A pressure gauge on top of a press ram has to end up facing the user, and its joint has to stay tight at 650 bar. Taking the top face of the stem below it as zero, the stem has a left-hand G1/4 thread from 4 to 18 mm down, with a thinner neck under that; a copper washer, 9.5 mm across and 1.5 mm thick, lies on the face; and the gauge's right-hand G1/4 stud stands on the washer, with its shoulder 12.5 mm up. This part joins the two and squeezes the washer while the dial is held still, against an oil force of up to 4.6 kN (65 MPa x 71 mm²). It is turned with a spanner by oily hands; 2,000 a year.

An ordinary thread would leave the dial facing wherever it came tight. This sleeve is tapped left-hand from below and right-hand from above, so turning it draws stem and gauge together by 2 x 1.337 = 2.7 mm a turn while neither of them rotates.

It is made from C45 hexagon bar, 30 mm across flats, chamfered at both ends and tapped from each. The flats give a spanner a sure hold.

The length is 29 mm: 13 mm of thread at each end and a 3 mm relief between them, 13.5 mm in diameter, where both taps run out without cutting into the other thread. Tightened, the sleeve ends 1 mm below the gauge's shoulder, so it presses on the washer and not on the shoulder.

The gauge's stud engages over 10 mm. Taking half of that as steel, the oil force gives 4,600 N / (π x 12.5 x 5) mm² = 23 MPa in shear.

CAD program (OpenSCAD, mm):

```openscad
// Gauge connector. A clamping sleeve after DIN 16283, G1/4 left-hand below and right-hand above: it draws the gauge down while the dial is held to the front.
// z = 0 is the sleeve's lower end, which lies 17.5 mm below the stem's top face once tightened.

$fn = 96;
eps = 0.01;

G_1_4 = 13.16;  // ISO 228
CONNECTOR_AF = 30;
CONNECTOR_L = 29;
CONNECTOR_RELIEF = 13.5;
CONNECTOR_RELIEF_W = 3;


// A solid of revolution about z from [diameter, z] points.
module turned(points) {
    rotate_extrude()
        polygon([
            [0, points[0][1]],
            for (p = points) [p[0] / 2, p[1]],
            [0, points[len(points) - 1][1]]
        ]);
}


// A hexagon with its corners chamfered at 30 degrees.
module hexagon(flats, height) {
    over = 1.2 * flats;
    drop = (over - flats) / 2 * tan(30);
    intersection() {
        cylinder(d = flats / cos(30), h = height, $fn = 6);
        turned([[flats - 0.4, 0], [over, drop], [over, height - drop], [flats - 0.4, height]]);
    }
}


difference() {
    hexagon(CONNECTOR_AF, CONNECTOR_L);
    translate([0, 0, -eps])
        cylinder(d = G_1_4, h = CONNECTOR_L + 2 * eps);
    translate([0, 0, CONNECTOR_L / 2])
        cylinder(d = CONNECTOR_RELIEF, h = CONNECTOR_RELIEF_W, center = true);
}
```
